- Two cams sit on one air-driven shaft that swings 90 degrees. One lifts a gripper's upper jaw, the other lowers its lower jaw.
- Shaft: 5 mm, with a flat 0.5 deep at each end, 12 mm long at the shorter. Looking at the shaft's end, call the flat's direction 135 degrees.
- Roller: 9 mm across, 4 wide. The first moves radially; the second hangs from a lever, which carries it 1 mm sideways on its way down. Each roller's middle is 8 mm from where the flat begins.
- First cam: the roller goes from 90 to 180 degrees as the jaws open. Second cam: from 180 to 84, with the lever's drift.
- Roller centre: 11 mm from the axis at 90 degrees, 13 mm from 160 to 180. The first roller stops at 11.5, where the empty jaws meet, and must then stand clear of its cam.
- Load: up to 20 N on the roller, at two million swings each way a year.
- Dry, and oil must stay off the tape nearby.
- 80 a year.

Both rollers work between 90 and 180 degrees, but for the second one's last 6, which are on the low circle, and the flat lies midway. One shape therefore serves both ends of the shaft, and I draw only one cam.

The low radius is 11 - 4.5 = 6.5 mm and the high one 8.5. A straight flank leaves the low circle at 90 degrees and runs into a rounded nose that reaches full height at 160. The dwell after it lets the shaft stand anywhere in its last 20 degrees without moving the jaw. Past the working range the outline steps back through a 2 mm radius that a cutter can follow.

The track is 5.5 mm wide for the 4 mm roller. Beside it a 12 mm hub, 5.5 long, gives an M3 set screw 3.5 mm of wall over the flat.

The steel is stainless 420, milled, hardened and then ground in the bore. The contact pressure is only about 250 MPa, so the hardness is there against wear with little oil.

The part in FreeCAD (millimetres):

```python
"""Cam. A tangent cam: base circle, straight flank, nose, and a dwell that ends in a step."""

import math
import FreeCAD as App
import Part
from FreeCAD import Vector

Z = Vector(0, 0, 1)
O = Vector(0, 0, 0)
LEAD_IN = 0.3
INSIDE_R = 2
VANE_SHAFT_D = 5
FLAT_ANGLE = 135
CAM_R, CAM_HIGH, CAM_T, CAM_HUB_D, CAM_HUB_L, CAM_STEP_ANGLE = 6.5, 8.5, 5.5, 12, 5.5, -25
CAM_RISE_ANGLE = 70


def polar(radius, angle, z=0):
    a = math.radians(angle)
    return Vector(radius * math.cos(a), radius * math.sin(a), z)


def bore(place, way, d, depth, lead=0):
    """A hole from place along way, with a lead-in."""
    hole = Part.makeCylinder(d / 2, depth, place, way)
    if lead:
        hole = hole.fuse(Part.makeCone(d / 2 + lead, d / 2, lead, place, way))
    return hole


relief = CAM_R + INSIDE_R
step = math.degrees(math.acos((relief**2 + CAM_HIGH**2 - INSIDE_R**2) / (2 * relief * CAM_HIGH)))
foot = polar(CAM_R, CAM_STEP_ANGLE, CAM_HUB_L)
crest = polar(CAM_HIGH, CAM_STEP_ANGLE - step, CAM_HUB_L)
nose_offset = (CAM_HIGH - CAM_R) / (1 - math.cos(math.radians(CAM_RISE_ANGLE)))
nose_r = CAM_HIGH - nose_offset
nose = polar(nose_offset, 90 + CAM_RISE_ANGLE, CAM_HUB_L)

flank_start = Vector(0, CAM_R, CAM_HUB_L)
flank_end = Vector(nose.x, CAM_R, CAM_HUB_L)
rise_mid = nose + polar(nose_r, 90 + CAM_RISE_ANGLE / 2)
rise_end = polar(CAM_HIGH, 90 + CAM_RISE_ANGLE, CAM_HUB_L)

# the step is hollow, about a centre outside the cam
relief_centre = polar(relief, CAM_STEP_ANGLE, CAM_HUB_L)
inward = (foot + crest) * 0.5 - relief_centre
inward.normalize()
relief_mid = relief_centre + inward * INSIDE_R

profile = Part.Wire([
    Part.Arc(foot, Vector(CAM_R, 0, CAM_HUB_L), flank_start).toShape(),
    Part.LineSegment(flank_start, flank_end).toShape(),
    Part.Arc(flank_end, rise_mid, rise_end).toShape(),
    Part.Arc(rise_end, Vector(0, -CAM_HIGH, CAM_HUB_L), crest).toShape(),
    Part.Arc(crest, relief_mid, foot).toShape(),
])
cam = Part.Face(profile).extrude(Z * CAM_T)
cam = cam.fuse(Part.makeCylinder(CAM_HUB_D / 2, CAM_HUB_L)).removeSplitter()
cam = cam.cut(bore(O, Z, VANE_SHAFT_D, CAM_HUB_L + CAM_T, lead=LEAD_IN))
cam = cam.cut(bore(Z * (CAM_HUB_L / 2), polar(1, FLAT_ANGLE), 3, CAM_HUB_D))

result = cam.removeSplitter()
Part.show(result)
```
